Design the arm by which a control rod sets the pitch of a helicopter's main blade. Measure from the rotor's centre out along the blade, and from the blade's pitch axis toward its leading edge.

The arm bolts to the blade grip. The grip offers a flat 12.5 mm from the pitch axis, 10 mm tall, from 24.5 to 46 mm out, where a step ends it. In the flat are two M3 threads, at 33 and 41 mm; the screws are M3 × 10. The rod's 5.5 mm ball must have its centre 25 mm out and 33 mm from the pitch axis. It stands 5 mm off its seat, facing away from the axis, on an M2 screw that reaches 4 mm into the arm.

The rod pulls and pushes square to the plane of these measures with up to 91 N, reversing with every turn at 1,600 rpm. Fifty a year, used outdoors.

The load reverses 27 times a second, so fatigue decides the material: 7075-T6, milled from a block and black anodised.

The arm is an L, 7 mm thick. Its foot lies on the grip's flat from 25.5 to 45 mm, 1 mm short of the step, and is 4.5 mm thick, which leaves 5.5 mm of each M3 screw in the grip. The other limb runs toward the leading edge and ends 28 mm from the pitch axis, 5 mm short of the ball's centre. It is 7 mm wide, and its inner side slants outward to meet the foot.

The limb is narrowest where it turns into the foot, 5.4 mm. There the rod's 91 N acts on a 15 mm lever: 1.4 N m on a section 5.4 wide and 7 thick, about 30 MPa. A 2.1 mm radius eases the corner between limb and foot. The ball's M2 thread is 6 mm deep, and its drilling ends before the root. Both M3 holes are 3.2 mm, so the ball's place varies little from arm to arm.

The part in build123d (millimetres):

```python
"""Grip arm. For the blade on +X, whose leading edge is on -Y."""

import math
from build123d import *

PITCH = {2: 0.4, 3: 0.5, 4: 0.7, 5: 0.8, 6: 1.0}
BALL_FOOT = 5
GRIP_X = 24.5
GRIP_FLAT = 12.5
GRIP_WEB = 45
GRIP_ARM_SCREWS, GRIP_BALL = (33, 41), (25, 33)
Y = Vector(0, 1, 0)
holes = []


def rounded(points, radius=0):
    """A face through corners (x, y) or (x, y, radius)."""
    corners, edges = [], []
    for before, here, after in zip(points[-1:] + points[:-1], points, points[1:] + points[:1]):
        p, r = Vector(*here[:2]), here[2] if len(here) > 2 else radius
        a, b = (Vector(*before[:2]) - p).normalized(), (Vector(*after[:2]) - p).normalized()
        half = math.acos(max(-1, a.dot(b))) / 2
        if r and half < 1.56:
            run = r / math.tan(half)
            corners.append((p + a * run, p + (a + b).normalized() * (r / math.sin(half) - r), p + b * run))
        else:
            corners.append((p,))
    for corner, following in zip(corners, corners[1:] + corners[:1]):
        if len(corner) == 3:
            edges.append(Edge.make_three_point_arc(*corner))
        if (following[0] - corner[-1]).length > 1e-6:
            edges.append(Edge.make_line(corner[-1], following[0]))
    face = Face(Wire(edges))
    return face if face.normal_at().Z > 0 else -face


def rod(at, way, d, length):
    return Solid.make_cylinder(d / 2, length, Plane(Vector(at), z_dir=Vector(way)))


def drilled(spots, way, d, depth, kind="drill"):
    holes.extend(dict(kind=kind, at=Vector(p), way=Vector(way), d=d, depth=depth) for p in spots)
    add([rod(p, way, d, depth) for p in spots], mode=Mode.SUBTRACT)


def tapped(spots, way, size, depth, through=False):
    """A blind one is drilled three pitches deeper than its thread."""
    drilled(spots, way, size, depth, "tap through" if through else "tap")
    if not through:
        add([rod(p, way, size - PITCH[size], depth + 3 * PITCH[size]) for p in spots], mode=Mode.SUBTRACT)


x, y = GRIP_BALL[0], BALL_FOOT - GRIP_BALL[1]
with BuildPart() as arm:
    extrude(rounded([(GRIP_WEB, -GRIP_FLAT), (GRIP_X + 1, -GRIP_FLAT), (x - 4, y + 9, 1), (x - 4, y, 1), (x + 3, y, 1), (x + 3, -GRIP_FLAT - 4.5, 2.1), (GRIP_WEB, -GRIP_FLAT - 4.5, 1)]), 3.5, both=True)
    drilled([(at, -GRIP_FLAT - 4.5, 0) for at in GRIP_ARM_SCREWS], Y, 3.2, 4.5)
    tapped([(x, y, 0)], Y, 2, 6)

result = arm.part
```
